This piece closes the front of a small servo motor, carries its front bearing and bolts it to the machine. Heights run from the flange face, positive toward the shaft's tip.
- Machine: 40 mm square flange, pilot 30 h7 x 2.5; two M4 screws on a 46 mm circle at 45° and 225°, with 7 mm heads driven from behind.
- Bearing: 19 mm outside, from -6.3 to -0.3, free to slide; a spring needs 1 mm in front of it. The load is 132 N across.
- Shaft: 8 mm, passing through.
- Frame: meets at -6.6, bore 35.7 and 1.8 deep, down to the stator; outside 40 mm square, with R3 corners at the tie screws and a channel of 4 mm radius behind each M4 screw; the joint is sealed.
- Potted coil ends: a ring from radius 11.4 to 16.8, up to -3.6.
- Two M3 cap screws at (-15.3, 15.3) and (15.3, -15.3) tie the motor together; their heads (5.5 x 3) stay below the face.
- 30,000 a year.

At 30,000 a year a die pays, so I cast it in A380 with the parting at the flange face. The outside has 1° of draft and the cores 3°. Faces that must be true get about 0.4 mm of stock, the bores 0.3 mm at their mouths, and are turned.

The ears are 5 mm thick. Behind them a channel of 4 mm radius clears the M4 heads by 0.5 mm. The bearing seat runs forward to +0.7, into the pilot's height, which gives the spring its 1 mm without making the bracket longer. In front of it 1.8 mm of floor remains, with an 8.6 mm hole for the shaft.

An annular pocket, 2.2 mm short of the flange face, takes the coil ends and leaves a hub with about 1.4 mm of wall round the bearing. A 1.5 mm spigot centres the bracket in the frame. The tie screws sit in 3.2 mm deep recesses, so their heads end 0.2 mm under the face. They lie outside the spigot and don't break its seal.

The model, in build123d:

```python
"""Front bracket."""

import math
from build123d import *

SIDE = 40
CORNER_R = 3
EDGE_R = 0.5
FRAME_FRONT_Z = -6.6
RELIEF_R = 4  # channel behind each ear, for an M4 cap screw and its key
RELIEF_FLARE = 8
CAST_DRAFT = 1
CORE_DRAFT = 3
CAST_R = 0.6
STOCK = 0.4  # on cast faces that are machined
LEAD_IN = 0.3
CLEAR_D = {2: 2.4, 3: 3.4}
PILOT_D, PILOT_H = 30, 2.5
BOLT_CIRCLE, MOUNT_D = 46, 4.3
EAR_ANGLES = (45, 225)
EAR_T, EAR_R = 5, 2
GATE_PAD = (20, 1.5, 0.15)  # long, wide, proud
FRONT_BEARING = (8, 19, 6, 11.5)  # bore, outside, width, inner ring
FRONT_BEARING_Z = -6.3
SPRING_ROOM = 1
SHAFT_HOLE_D = 8.6
FRONT_HUB_R = 10.9
FRONT_POCKET_Z = -2.2
FRAME_STEP_D = 35.7  # the frame's bore, which ends at the stator
SPIGOT_H = 1.5  # js7 on the frame's bore, which opens a little as the frame is shrunk on the stator: that is the spigot's play, and the sealant's room
POCKET_R = 17.25
TIE_SPOTS = [(-15.3, 15.3), (15.3, -15.3)]  # they go in from the flange, wholly outside the sealed spigot
TIE_SEAT_Z = -3.2
TIE_RECESS_D = 6
SPRING_SEAT_Z = FRONT_BEARING_Z + FRONT_BEARING[2] + SPRING_ROOM


def polar(r, angle):
    return r * math.cos(math.radians(angle)), r * math.sin(math.radians(angle))


MOUNT_SPOTS = [polar(BOLT_CIRCLE / 2, a) for a in EAR_ANGLES]


def half_section(points):
    """The section of a round feature, as (radius, z) corners."""
    with BuildSketch(Plane.XZ) as section:
        Polygon(*points, align=None)
    return section.sketch


def ring_section(inner_r, outer_r, z0, z1, angle=0):
    """A ring that narrows from z0 to z1."""
    lean = abs(z1 - z0) * math.tan(math.radians(angle))
    return half_section([(inner_r, z0), (outer_r, z0), (outer_r - lean, z1), (inner_r + lean * (inner_r > 0), z1)])


def core_section(r, z0, z1):
    """A drafted pocket from z0, with a round at its floor."""
    with BuildSketch(Plane.XZ) as section:
        Polygon((0, z0), (r, z0), (r - abs(z1 - z0) * math.tan(math.radians(CORE_DRAFT)), z1), (0, z1), align=None)
        fillet(section.vertices().filter_by(lambda v: v.X > 0.01 and abs(v.Y - z1) < 0.01), CAST_R)
    return section.sketch


def drafted(sketch, amount, angle, end_r=0):
    """An extrusion whose walls lean in by angle, or out if that is negative; end_r rounds its far end."""
    with BuildPart() as blocks:
        for face in sketch.faces():
            way = face.normal_at() * math.copysign(1, amount)
            with BuildPart() as block:
                extrude(face, amount)
                draft(block.faces().filter_by(lambda wall: abs(wall.normal_at().dot(way)) < 0.5), Plane(face.center(), z_dir=way), angle)
                if end_r:
                    fillet(block.edges().group_by(Axis((0, 0, 0), way))[-1], end_r)
    return blocks.part


def reliefs(radius, flare):
    """The two channels behind the ears."""
    half = 45 + flare
    root = BOLT_CIRCLE / 2 - radius / math.sin(math.radians(half))
    reach, spread = polar(SIDE / 2, half)
    with BuildSketch() as channel:
        Polygon((root, 0), (root + reach, -spread), (root + reach, spread), align=None)
        fillet(channel.vertices().sort_by(Axis.X)[0], radius)
    with BuildSketch() as both:
        for angle in EAR_ANGLES:
            add(channel.sketch, rotation=angle)
    return both.sketch


def body_outline(inset=0, radius=RELIEF_R, flare=RELIEF_FLARE):
    with BuildSketch() as outline:
        RectangleRounded(SIDE - 2 * inset, SIDE - 2 * inset, max(CORNER_R - inset, 1))
        add(reliefs(radius + inset, flare), mode=Mode.SUBTRACT)
        fillet(outline.vertices().filter_by(lambda v: v.X * v.Y > 0 and max(abs(v.X), abs(v.Y)) > SIDE / 2 - inset - 0.01), EDGE_R)
    return outline.sketch


def flange_outline():
    with BuildSketch() as outline:
        Rectangle(SIDE, SIDE)
        fillet(outline.vertices().filter_by(lambda v: v.X * v.Y > 0), EAR_R)
        fillet(outline.vertices().filter_by(lambda v: v.X * v.Y < 1 - SIDE * SIDE / 4), CORNER_R)
    return outline.sketch


FRONT_FACE_CUT = [(SIDE, 0), (PILOT_D / 2, 0), (PILOT_D / 2, PILOT_H - LEAD_IN), (PILOT_D / 2 - LEAD_IN, PILOT_H), (0, PILOT_H)]
FRONT_SPIGOT_R = FRAME_STEP_D / 2


def front_casting():
    """The front bracket as it leaves the die, which parts at the flange face."""
    seam, spigot_end = FRAME_FRONT_Z - STOCK, FRAME_FRONT_Z - SPIGOT_H - STOCK
    with BuildPart() as casting:
        with BuildSketch(Plane.XY.offset(STOCK), mode=Mode.PRIVATE) as plan:
            add(flange_outline())
        add(drafted(plan.sketch, -EAR_T - STOCK, CAST_DRAFT))
        with BuildSketch(Plane.XY.offset(STOCK), mode=Mode.PRIVATE) as plan:
            add(body_outline())
        add(drafted(plan.sketch, seam - STOCK, CAST_DRAFT))
        with BuildSketch(Plane.YZ.offset(-SIDE / 2 - GATE_PAD[2])):
            with Locations((0, STOCK)):
                pad = Rectangle(GATE_PAD[0], GATE_PAD[1] + STOCK, align=(Align.CENTER, Align.MAX))
            fillet(pad.vertices().group_by(Axis.Y)[0], GATE_PAD[1])
        extrude(amount=1)
        revolve(ring_section(0, PILOT_D / 2 + STOCK + 0.1, STOCK, PILOT_H + STOCK, CORE_DRAFT), Axis.Z)
        revolve(ring_section(0, FRONT_SPIGOT_R + STOCK + 0.1, seam, spigot_end, CORE_DRAFT), Axis.Z)
        # the pocket for the coil ends, round the bearing's hub
        lean = math.tan(math.radians(CORE_DRAFT))
        with BuildSketch(Plane.XZ) as pocket:
            Polygon((0, spigot_end), (POCKET_R, spigot_end), (POCKET_R - (FRONT_POCKET_Z - spigot_end) * lean, FRONT_POCKET_Z),
                    (FRONT_HUB_R + (FRONT_POCKET_Z - FRAME_FRONT_Z) * lean, FRONT_POCKET_Z), (FRONT_HUB_R, FRAME_FRONT_Z), (0, FRAME_FRONT_Z), align=None)
            fillet(pocket.vertices().group_by(Axis.Y)[-1], CAST_R)
        revolve(axis=Axis.Z, mode=Mode.SUBTRACT)
        with BuildSketch(Plane.XY.offset(TIE_SEAT_Z), mode=Mode.PRIVATE) as plan:
            with Locations(*TIE_SPOTS):
                Circle(TIE_RECESS_D / 2)
        add(drafted(plan.sketch, STOCK - TIE_SEAT_Z, -CORE_DRAFT), mode=Mode.SUBTRACT)
        revolve(core_section(FRONT_BEARING[1] / 2 - LEAD_IN, FRAME_FRONT_Z, SPRING_SEAT_Z - STOCK), Axis.Z, mode=Mode.SUBTRACT)
        revolve(ring_section(0, SHAFT_HOLE_D / 2 - LEAD_IN, SPRING_SEAT_Z - STOCK, PILOT_H + STOCK, CORE_DRAFT), Axis.Z, mode=Mode.SUBTRACT)
    return casting.part


seat_r, end = FRONT_BEARING[1] / 2, FRAME_FRONT_Z - SPIGOT_H
with BuildPart() as bracket:
    add(front_casting())
    revolve(half_section([*FRONT_FACE_CUT, (0, 2 * PILOT_H), (SIDE, 2 * PILOT_H)]), Axis.Z, mode=Mode.SUBTRACT)
    revolve(half_section([(SIDE, FRAME_FRONT_Z), (FRONT_SPIGOT_R, FRAME_FRONT_Z), (FRONT_SPIGOT_R, end + LEAD_IN), (FRONT_SPIGOT_R - LEAD_IN, end),
                          (0, end), (0, end - 1), (SIDE, end - 1)]), Axis.Z, mode=Mode.SUBTRACT)
    revolve(half_section([(0, FRAME_FRONT_Z), (seat_r + LEAD_IN, FRAME_FRONT_Z), (seat_r, FRAME_FRONT_Z + LEAD_IN), (seat_r, SPRING_SEAT_Z),
                          (SHAFT_HOLE_D / 2, SPRING_SEAT_Z), (SHAFT_HOLE_D / 2, PILOT_H), (0, PILOT_H)]), Axis.Z, mode=Mode.SUBTRACT)
    with Locations(*MOUNT_SPOTS):
        Hole(MOUNT_D / 2)
    with Locations(*TIE_SPOTS):
        Hole(CLEAR_D[3] / 2)

result = bracket.part
```
